Sheets in a desktop plotter are moved by two roller shafts, and one design must serve both places. Distances are from the shaft's middle, the same to both sides.

- Ball bearings with an 8 mm bore sit from 108.2 to 111.7 mm.
- Roller hubs with an 8.05 mm bore are each held by an M3 set screw at 89 mm.
- Toothed pulleys with an 8 mm bore sit outside the bearings. Their M3 set screws are at 134.5 or 136.5 mm, depending on the place, and their outer ends at 138 or 140 mm.
- All these parts are threaded on by hand and must come off again after the screws have been tightened.
- Torque is 0.12 N m. The belt pulls sideways with up to 40 N, 128.5 mm from the middle.
- A frame rail limits the shaft to 150 mm each way.
- Office air and paper dust; 600 shafts a year.

Everything slides on from the ends, so the shaft is one plain diameter without shoulders. It is 303 stainless rod, which machines easily and needs no plating, ground to 7.98 mm for a slip fit in the 8 mm bores.

The belt bends it most at the bearing: 40 N x 18.5 mm = 740 N mm. An 8 mm round has 50 mm³, so the stress is 15 MPa, and the bearings' bore can set the diameter.

Set screws raise burrs, which would jam the hubs and bearings on a round shaft. Each screw therefore bears on a flat about 0.5 mm deep. The flats are centred 89 and 134.5 mm from the middle and are 8 mm long. The outer ones reach 138.5 mm, so they take a pulley screw at either position, and the shaft fits both places either way round.

At 280 mm long it ends flush with the outermost pulley. Its ends are chamfered 0.5 mm to lead the bearings on.

The part in CadQuery (millimetres):

```python
"""Roller shaft."""

import cadquery as cq

FLAT = 0.5
PULLEY_MID = 11.5
PULLEY_SCREW = 3.5
ROLLER_Y = 97
ROD_D = 8
ROD_L = 280
ROD_FIT_D = ROD_D - 0.02
HUB_SCREW = 8
ROLLER_BELT_Y = 126.5
ROD_FLAT_L = 8
ROD_FLATS = (ROLLER_Y - HUB_SCREW, ROLLER_BELT_Y + PULLEY_MID - PULLEY_SCREW)

SIDES = (-1, 1)

# a slip fit in bearings, hubs and pulleys
shaft = cq.Workplane("XY").cylinder(ROD_L, ROD_FIT_D / 2).faces("|Z").edges().chamfer(0.5)

# flats for the set screws
flats = (
    cq.Workplane("XY")
    .pushPoints([(0, ROD_D / 2 - FLAT, s * y) for s in SIDES for y in ROD_FLATS])
    .box(2 * ROD_D, ROD_D, ROD_FLAT_L, centered=(True, False, True))
)

result = shaft.cut(flats)
```
